A thin-walled metal bellows seals the moving shaft of a vacuum valve. Its fixed end needs a base that joins it to the valve's bonnet. Heights are from the bonnet's flat outer face.

- Bonnet: 304 stainless, with an 18 mm hole for the shaft. The joint must be vacuum-tight and come apart when the bellows is replaced.
- Bellows: edge-welded from thin stainless diaphragms, 30 mm outside and 18 mm inside, starting at 4.5 mm. It is joined permanently at its outer edge and works between 19 and 36 mm long.
- An aluminium housing, screwed to the bonnet, covers the base. Its recess is 36 mm across and 3.46 mm deep, and narrows above that to 31.5 mm.
- The shaft's linkage needs the full 18 mm passage.
- Vacuum of 10⁻⁹ mbar inside the bellows, air at 1 bar outside.
- Annual quantity 300.

The base has one permanent joint and one that must open, on opposite faces. It is a plain ring turned from 304 stainless, which welds to the bellows.

On the bellows side stands a lip 1 mm high and only 0.5 mm thick, with the bellows' 30 mm outside diameter. A thick edge would draw the heat away from the weld while the thin diaphragm burned through.

On the bonnet side a groove 2.7 mm wide and 1.5 mm deep takes an O-ring of 2 mm cord, squeezed by (2 − 1.5)/2 = 25%. The groove's middle is at 26 mm diameter, which leaves 2.65 mm of flat metal between it and the 18 mm bore.

The ring needs no screws of its own. It is 3.5 mm thick in a recess 3.46 mm deep, so the housing nips it by 0.04 mm and holds it metal to metal on the bonnet. The housing's shoulder bears on the rim outside 31.5 mm, clear of the weld. An outside diameter of 35.9 mm lets it drop into the recess.

The part in FreeCAD (millimetres):

```python
"""Bellows base."""

import FreeCAD as App
import Part
from FreeCAD import Vector

FLOAT = 0.1
STATIC_W = 2.7
STATIC_DEPTH = 1.5
BELLOWS_OD = 30
BELLOWS_ID = 18
BASE_D = 36
BASE_T = 3.5
BASE_SEAL_D = 26
WELD_LIP = 1
WELD_LAND = 0.5


def band(inner, outer, start, width):
    """A groove or ring between two diameters."""
    at = Vector(0, 0, start)
    return Part.makeCylinder(outer / 2, width, at).cut(Part.makeCylinder(inner / 2, width, at))


base = Part.makeCylinder((BASE_D - FLOAT) / 2, BASE_T)
base = base.fuse(band(BELLOWS_OD - 2 * WELD_LAND, BELLOWS_OD, BASE_T, WELD_LIP))
base = base.cut(Part.makeCylinder(BELLOWS_ID / 2, BASE_T))
base = base.cut(band(BASE_SEAL_D - STATIC_W, BASE_SEAL_D + STATIC_W, 0, STATIC_DEPTH))

result = base.removeSplitter()
Part.show(result)
```
